This link joins a robot's shoulder to its elbow, 730 mm apart, indoors, 400 a year. From the shoulder axis and its reducer's output face, it takes that 164 mm reducer with twelve M12 in three clusters, and at the elbow a 126 mm reducer with six M14 in two rows, its face 22 mm further out; a 19 mm cable conduit must run through it from hub to hub, and a welding hose is held outside. Inside, the conduit is tied to two bars, each on two M5 screws 72 mm apart. Each reducer needs a 58 mm O-ring and an M10×1 grease plug here, the lower hub takes an M4 earth screw, and a 6 mm pin at the shoulder and a 6 mm bar at the elbow set the joints to zero. The shoulder drives with 2,544 N m at peak and the elbow with 962 N m. Pads on the turret, at radius 127 to 155 mm and 13 to 51 mm inboard of the datum face, must be met flat at 142° forward and 67° back with up to 72 kN, and an elbow buffer 36 mm across, 120 mm below the elbow axis, brings up to 30 kN.

The conduit asks for a hollow link and the stops for a tough one. I cast it in ductile iron round a core; grey iron could crack under the blows, and aluminium would bend more.

In the middle it is about 145 × 83 mm, with side walls of 9 mm. The full 2,544 N m gives about 20 MPa there. A 72 kN blow on a dog, 141 mm from the shoulder axis, brings up to 10,150 N m and about 80 MPa, against a yield of some 250 MPa, so the section is set by stiffness. Both hubs are open on the outer side, which lets in the conduit and the hub screws. One milled seat serves each cluster.

Two dogs on the inner side meet the pads. The forward one spreads into a flared foot with a 64 mm wide rib behind it inside the arm. The rear one stands outside the hub, so a web 26 mm thick carries it and a heel backs it.

The elbow buffer's pin sits 36 mm deep in a post 38 mm across that ties both sides of the arm together. Two flat pads outside have M6 threads for the hose.

The part in CadQuery (millimetres):

```python
"""Upper arm. The origin is on the shoulder axis, 98 mm inboard of that reducer's output face, which lies at y = -98. Z runs up to the elbow, X forward and Y inboard."""

import math
import cadquery as cq

PITCH = {4: 0.7, 5: 0.8, 6: 1, 12: 1.75, 14: 2}
CLEAR = {4: 4.5, 5: 5.5, 6: 6.6, 12: 13.5, 14: 15.5}
WASHER = {4: (4.3, 9, 0.8)}  # ISO 7089


def polar(r, angle, about=(0, 0)):
    return about[0] + r * math.cos(math.radians(angle)), about[1] + r * math.sin(math.radians(angle))


def grid(us, vs):
    return [(u, v) for u in us for v in vs]


class Holes:
    """Holes that start at one level of an axis and run its way (1 or -1). With a pitch they are tapped."""

    def __init__(self, axis, at, way, spots, d, depth, pitch=0, through=False):
        self.axis, self.at, self.way, self.spots = axis, at, way, spots
        self.d, self.depth, self.pitch, self.through = d, depth, pitch, through

    def mouths(self):
        if self.axis == "y":
            normal, origins = (0, -self.way, 0), [(u, self.at, v) for u, v in self.spots]
        else:
            normal, origins = (0, 0, -self.way), [(u, v, self.at) for u, v in self.spots]
        return [cq.Location(cq.Plane(origin=origin, xDir=(1, 0, 0), normal=normal)) for origin in origins]


class Bolts:
    """A set of screws along y: their heads bear at one level, and the tapped part begins at another."""

    def __init__(self, size, length, head, joint, spots):
        self.size, self.length, self.head, self.joint, self.spots = size, length, head, joint, spots
        self.way = 1 if joint > head else -1

    def clear(self):
        return Holes("y", self.head, self.way, self.spots, CLEAR[self.size], abs(self.joint - self.head), through=True)

    def tapped(self):
        return Holes("y", self.joint, self.way, self.spots, self.size, self.length - abs(self.joint - self.head) + max(2, 1.6 * PITCH[self.size]), PITCH[self.size])

    def seats(self, d, depth):
        return Holes("y", self.head - self.way * depth, self.way, self.spots, d, depth, through=True)


class Cycloid:
    """A bought cycloidal reducer about y: the level of its output face, and the carrier's diameter."""

    def __init__(self, out, carrier_d):
        self.out, self.carrier_d = out, carrier_d


ARM = 730
J3_AT = (0, ARM)
LEAD_IN = 0.5  # the chamfer of every seat
ZERO_D = 6  # the pin or bar by which each axis is zeroed
DRAFT = 1.2
CORD = 2
FACE_GROOVE = (2.5, 1.6)
BAR = (84, 12, 5)
BAR_STEP = 72
TONGUE_AT = (5, -11)
STOP_R = (126, 156)
STOP_ARC = (249, 292)
PAD = (38, 28, 15)
J2 = Cycloid(-98, 164)
J3 = Cycloid(-120, 126)
J2_HUB_BOLTS = Bolts(12, 45, -123, J2.out, [polar(r, a + off) for a in (90, 210, 330) for r, off in ((50, 0), (70, -17), (70, 0), (70, 17))])
J3_OUTLET, OUTLET_HOLE = (Holes("z", ARM + 72, -1, [(0, -129.5)], 10, 10, 1), 60), Holes("y", J3.out, -1, [(0, ARM + 12)], 8, 12)
J3_HUB_BOLTS = Bolts(14, 35, -137, J3.out, grid((-42, 42), (ARM - 28, ARM, ARM + 28)))
# height, then the limits in x and in y
ARM_ROWS = [(0, -97, 97, -182, -92), (60, -104, 86, -189, -92), (130, -110, 66, -192, -94), (230, -116, 43, -192, -98), (333, -118, 29, -191, -103),
            (437, -114, 24, -189, -108), (540, -103, 29, -186, -113), (645, -85, 45, -181, -118), (730, -68, 64, -172, -119)]
ARM_CROWN = [(-152, -110), (-178, 0), (-188, 100), (-189, 180), (-187, 380), (-182, 580), (-177, 660), (-168, 730), (-152, 815)]
ARM_SCOOP = (-48, -187, 380)  # the middle of the long hollow in the outer face, and of its bead
ARM_PARTING, ARM_WALL = -140, 9
ARM_GATE = -100  # the flat under the lower hub, where the gate is milled off
HUBS = [((0, 0), 101, -88, 94, -125), (J3_AT, 74, -116, 67, -139)]  # centre, radius, inner face, radius and floor of the recess
ARM_PADS = [((-45, 149), -195), ((-38, 614), -186)]  # for a welding hose's holders
PAD_HOLES = [Holes("y", y, 1, grid((x - 26, x + 26), (z,)), 6, 9, 1) for (x, z), y in ARM_PADS]
BAR_PLACES = [((-37, 117), -185), ((-24, 652), -174)]
BAR_BOLTS = [Bolts(5, 16, y, y + 9, grid((x - BAR_STEP / 2, x + BAR_STEP / 2), (z,))) for (x, z), y in BAR_PLACES]
ARM_PORT, HUB_SEAT = (Holes("y", J2_HUB_BOLTS.head, 1, [(0, 0)], 10, 10, 1), 28), 25
HUB_RING = 58  # keeps each reducer's grease from the hub's screws
ARM_EARTH = polar(76, 40)  # on the lower hub's floor
EARTH_BOLTS = Bolts(4, 6, HUBS[0][4] - WASHER[4][2], HUBS[0][4], [ARM_EARTH])
J2_STOPS, DOG, DOG_END = (-142, 67), (26, 42), -54  # the angles from upright at which the two dogs lie flat on their pads
DOG_WEB, DOG_WEB_Y = [(85, -3), (156, -13), (156, -59), (95, -135), (55, -88)], (-116, -90)  # carries the rear dog
DOG_HEEL = [(128, -45), (153, -45), (153, -57), (109, -110), (89, -94)]  # backs the rear dog along its web as far as the arm's flank, so that a blow does not twist the web
DOG_AT = [cq.Location((0, 0, 0), (0, 0, 1), STOP_ARC[side > 0] - stop) * cq.Location((sum(STOP_R) / 2, side * (PAD[2] + DOG[1] / 2), 0)) for stop, side in zip(J2_STOPS, (1, -1))]
DOG_FOOT, DOG_RIB = (58, 74, 19), (64, -122)  # the rib's width, and the level of its back
J2_ZERO_AT = DOG_AT[1].toTuple()[0][:2]  # a pin passes the rear dog into the turret when the arm is upright
J2_ZERO = Holes("y", DOG_END, -1, [J2_ZERO_AT], ZERO_D, DOG_END - DOG_WEB_Y[0], through=True)
J3_PIN_AT = polar(120.5, 268.5, J3_AT)
J3_PIN_FACE = -118
J3_PIN = (25, 36)
J3_PIN_POST = 38
J3_BUFFER, J3_WASHER = (36, 28), (6.6, 22, 2)  # the washer: ISO 7094
J3_PIN_BOLTS = Bolts(6, 80, J3_PIN_FACE + J3_BUFFER[1] + J3_WASHER[2], J3_PIN_FACE - J3_PIN[1], [J3_PIN_AT])
J3_PIN_SEAT = Holes("y", J3_PIN_FACE + 4, -1, [J3_PIN_AT], J3_BUFFER[0] + 2, 4, through=True)
HUB_BEAD = (10, 342)  # on the front of the upper hub's rim: across, angle
J3_MARK = 133
J3_ZERO = (75, 85)  # the zero slot in the upper hub's rim: its floor, and the radius it runs out to


def oblong(wide, high, radius=0, at=(0, 0)):
    outline = cq.Sketch().rect(wide, high)
    if radius:
        outline = outline.vertices().fillet(radius)
    return outline.moved(cq.Location((at[0], at[1], 0)))


def disc(d, at=(0, 0)):
    return cq.Sketch().circle(d / 2).moved(cq.Location((at[0], at[1], 0)))


def prism(outline, a, b, draft=0):
    """Extrudes an outline in (x, z) along y from level a to level b."""
    return cq.Workplane("XZ", origin=(0, a, 0)).placeSketch(outline).extrude(a - b, taper=draft)


def turned(profile, about=(0, 0)):
    """Revolves a profile of (radius, level) about y."""
    return cq.Workplane("XY", origin=(about[0], 0, about[1])).polyline(profile).close().revolve(360, (0, 0, 0), (0, 1, 0))


def bore(d, a, b, about=(0, 0)):
    """A seat from its mouth at a to b, with a lead-in."""
    return turned([(0, a), (d / 2 + LEAD_IN, a), (d / 2, a + math.copysign(LEAD_IN, b - a)), (d / 2, b), (0, b)], about)


def face_groove(d, face, about=(0, 0)):
    """The groove of an O-ring that is d across, in a face that looks along y."""
    inner, outer, floor = (d - CORD - FACE_GROOVE[0]) / 2, (d - CORD + FACE_GROOVE[0]) / 2, face - FACE_GROOVE[1]
    return turned([(inner, face), (outer, face), (outer, floor), (inner, floor)], about)


def drill(body, *sets):
    """Sinks sets of holes. A blind thread is drilled three pitches deeper, and ends in the drill's point."""
    for holes in sets:
        r, core, end = holes.d / 2, (holes.d - holes.pitch) / 2, holes.depth + 3 * holes.pitch
        profile = [(0, 0), (r, 0), (r, -holes.depth)]
        if holes.through:
            profile += [(0, -holes.depth)]
        else:
            if holes.pitch:
                profile += [(core, -holes.depth), (core, -end)]
            profile += [(0, -end - core * math.tan(math.radians(20)))]
        tool = cq.Workplane("XZ").polyline(profile).close().revolve(360, (0, 0, 0), (0, 1, 0)).val()
        body = body.cut(cq.Compound.makeCompound([tool.moved(mouth) for mouth in holes.mouths()]))
    return body


def section(z, x0, x1, y0, y1, mid, n=5, count=16):
    """The outline across Z at z, widest at the parting mid. n: 2 an ellipse, 6 nearly square."""
    x, half, edges = (x0 + x1) / 2, (x1 - x0) / 2, []
    for high in (y1 - mid, y0 - mid):
        lean, points = math.tan(math.radians(DRAFT)) * abs(high), []
        for t in (k * math.pi / count for k in range(count + 1)):
            r = (abs(math.cos(t)) ** n + abs(math.sin(t)) ** n) ** (-1 / n)
            points.append(cq.Vector(x + (half - lean * r * math.sin(t)) * r * math.cos(t), mid + high * r * math.sin(t), z))
        ways = [cq.Vector(-lean, way * high, 0).normalized() * (points[1] - points[0]).Length for way in (1, -1)]
        edges.append(cq.Edge.makeSpline(points, tangents=ways, parameters=list(range(count + 1)), scale=False))
    return cq.Wire.assembleEdges(edges)


def even(rows, count=24):
    """Rows at even steps, on curves that pass through the given ones and never overshoot them."""
    steps = [b[0] - a[0] for a, b in zip(rows, rows[1:])]
    rates = [[(v - u) / h for u, v in zip(a, b)] for a, b, h in zip(rows, rows[1:], steps)]
    slopes = [rates[0], *([2 * p * q / (p + q) if p * q > 0 else 0 for p, q in zip(a, b)] for a, b in zip(rates, rates[1:])), rates[-1]]
    for i in range(count):
        s, k = i * sum(steps) / (count - 1), 0
        while k < len(steps) - 1 and s > steps[k]:
            s, k = s - steps[k], k + 1
        t, h = s / steps[k], steps[k]
        yield [(1 + 2 * t) * (1 - t) ** 2 * a + t * (1 - t) ** 2 * h * p + t * t * (3 - 2 * t) * b + t * t * (t - 1) * h * q for a, b, p, q in zip(rows[k], rows[k + 1], slopes[k], slopes[k + 1])]


def flowing(rows, mid):
    """A smooth solid lofted through rows."""
    return cq.Workplane(obj=cq.Solid.makeLoft([section(*row, mid) for row in even(rows)]))


def grease_port(port, length):
    """A spot face, the plug's thread, and the passage behind it."""
    spot_face = Holes(port.axis, port.at - 8 * port.way, port.way, port.spots, 16, 8, through=True)
    return spot_face, port, Holes(port.axis, port.at, port.way, port.spots, 6, length)


def spindle(length, radius, swell, y):
    return (
        cq.Workplane("XZ", origin=(0, y, 0))
        .moveTo(0, -length / 2)
        .lineTo(radius - swell, -length / 2)
        .threePointArc((radius, 0), (radius - swell, length / 2))
        .lineTo(0, length / 2)
        .close()
        .revolve(360, (0, 0, 0), (0, 1, 0))
    )


def from_rear_pad(corners, radius):
    """An outline on the arm, measured outward along the rear pad's seat and across it, as the arm lies on that pad."""
    outline = cq.Sketch().face(cq.Wire.makePolygon([cq.Vector(u, v, 0) for u, v in corners], close=True)).vertices().fillet(radius)
    return outline.moved(cq.Location((0, 0, 0), (0, 0, 1), STOP_ARC[0] - J2_STOPS[1]))


def cluster_seats(bolts):
    """One milled seat under each cluster of a hub's screws: a kite round four, a slot round three in a row."""
    origin = (0, bolts.head - 3, 0)
    if bolts is J3_HUB_BOLTS:
        return [cq.Workplane("XZ", origin=origin).pushPoints(bolts.spots[1::3]).slot2D(56 + HUB_SEAT, HUB_SEAT, 90).extrude(-3)]
    return [
        cq.Workplane("XZ", origin=origin).polyline(bolts.spots[k:k + 4]).close().offset2D(HUB_SEAT / 2, "arc").extrude(-3)
        for k in range(0, len(bolts.spots), 4)
    ]


def arm_body():
    # the long hollow in the outer face, and the bead in it
    scoop = spindle(470, 75, 7.5, -69).cut(spindle(500, 22, 8, 22.6))
    scoop = scoop.rotate((0, 0, 0), (1, 0, 0), -1).translate(ARM_SCOOP)

    body = flowing(ARM_ROWS, ARM_PARTING)
    for centre, r, face, _, _ in HUBS:
        body = body.union(turned([(0, -200), (r - 1.3, -200), (r, ARM_PARTING), (r - (face - ARM_PARTING) / 45, face), (0, face)], centre))
    for end in (-158, HUBS[1][2]):  # zero mark of J3
        body = body.union(prism(disc(20, polar(72, J3_MARK, J3_AT)), ARM_PARTING, end, DRAFT))
    body = body.union(prism(disc(HUB_BEAD[0], polar(HUBS[1][1], HUB_BEAD[1], J3_AT)), ARM_PARTING, HUBS[1][2] - 1, DRAFT))
    crown = (
        cq.Workplane("YZ")
        .moveTo(*ARM_CROWN[0])
        .spline(ARM_CROWN[1:], includeCurrent=True)
        .lineTo(-220, ARM_CROWN[-1][1])
        .lineTo(-220, ARM_CROWN[0][1])
        .close()
        .extrude(150, both=True)
    )
    body = body.cut(crown).cut(scoop)
    for centre, y in ARM_PADS:
        body = body.union(prism(oblong(74, 23, 5, centre), y + 12, y, 3))
    body = body.union(prism(from_rear_pad(DOG_WEB, 4), *DOG_WEB_Y, DRAFT))
    for outline in (*[oblong(*DOG, 3).moved(place) for place in DOG_AT], from_rear_pad(DOG_HEEL, 3)):
        body = body.union(prism(outline, -101, DOG_END, DRAFT))
    return body.union(prism(oblong(*DOG_FOOT).moved(DOG_AT[0]), -101, HUBS[0][2] - 1, 52))


def arm_room():
    room = flowing([(z, x0 + ARM_WALL, x1 - ARM_WALL, y0 + ARM_WALL + 6, y1 - ARM_WALL) for z, x0, x1, y0, y1 in ARM_ROWS], ARM_PARTING - 2)
    for centre, _, _, r, floor in HUBS:
        room = room.cut(prism(disc(2 * r + 4, centre), floor, 0))
    for bolts, ((x, z), _) in zip(BAR_BOLTS, BAR_PLACES):  # room for each tie bar on its two bosses, and for the tie under its tongue
        room = room.union(prism(oblong(BAR[0] + 2, BAR[1] + 2, 6, (x, z)), bolts.joint, bolts.joint + 12))
        room = room.union(prism(oblong(26, 36, 5, (x + TONGUE_AT[0], z - TONGUE_AT[1])), bolts.joint - 2.5, bolts.joint + 12))
        for spot in bolts.spots:
            room = room.cut(prism(disc(14, spot), bolts.joint, bolts.head - 10))

    # the post of the J3 pin, drawn round two circles
    r1, r2, span = J3_PIN_POST / 2, J3_PIN_POST / 8, 60
    side = math.degrees(math.acos((r1 - r2) / span))
    post = (
        cq.Workplane("XZ", origin=(J3_PIN_AT[0], -200, J3_PIN_AT[1]))
        .moveTo(*polar(r1, side))
        .threePointArc((-r1, 0), polar(r1, -side))
        .lineTo(*polar(r2, -side, (span, 0)))
        .threePointArc((span + r2, 0), polar(r2, side, (span, 0)))
        .close()
        .extrude(-200)
    )
    room = room.cut(post)
    room = room.cut(prism(oblong(DOG_RIB[0], 260).moved(DOG_AT[0]), DOG_RIB[1], -80, -25))
    for (x, z), _, _, r, floor in HUBS:
        recess = (
            cq.Workplane("XY", origin=(x, 0, z))
            .moveTo(0, floor)
            .lineTo(r - 3, floor)
            .tangentArcPoint((r, floor - 3), relative=False)
            .lineTo(r, -200)
            .lineTo(0, -200)
            .close()
            .revolve(360, (0, 0, 0), (0, 1, 0))
        )
        room = room.union(recess)
    return room


arm = arm_body().cut(arm_room())
for (centre, _, face, _, _), unit, bolts in zip(HUBS, (J2, J3), (J2_HUB_BOLTS, J3_HUB_BOLTS)):
    arm = arm.cut(bore(unit.carrier_d, face, unit.out, centre))
    arm = arm.cut(face_groove(HUB_RING, unit.out, centre))
    for milled in cluster_seats(bolts):
        arm = arm.cut(milled)
    arm = drill(arm, bolts.clear())
arm = drill(arm, J3_PIN_SEAT, J3_PIN_BOLTS.tapped(), J2_ZERO)
arm = arm.cut(bore(J3_PIN[0], J3_PIN_FACE, J3_PIN_BOLTS.joint, J3_PIN_AT))
arm = arm.cut(prism(oblong(60, 10, at=(0, J3_OUTLET[0].at + 5)), ARM_PARTING, 0))  # the flat under the J3 outlet's plug
arm = drill(arm, OUTLET_HOLE, *grease_port(*J3_OUTLET)[1:])

# a locating bar drops into the zero slots of both links when their joint stands at zero
slot_x, slot_z = polar(sum(J3_ZERO) / 2 + ZERO_D / 2, J3_MARK, J3_AT)
arm = arm.cut(
    cq.Workplane("XZ", origin=(slot_x, HUBS[1][2], slot_z))
    .slot2D(J3_ZERO[1] - J3_ZERO[0] + ZERO_D, ZERO_D, J3_MARK)
    .extrude(10)
)
arm = arm.cut(cq.Workplane("XY", origin=(0, ARM_PARTING + 29, ARM_GATE - 5)).rect(60, 60).extrude(5))
arm = drill(arm, EARTH_BOLTS.tapped())
arm = drill(arm, *PAD_HOLES, *grease_port(*ARM_PORT), *[holes for bolts in BAR_BOLTS for holes in (bolts.clear(), bolts.seats(10, 6))])

result = arm
```
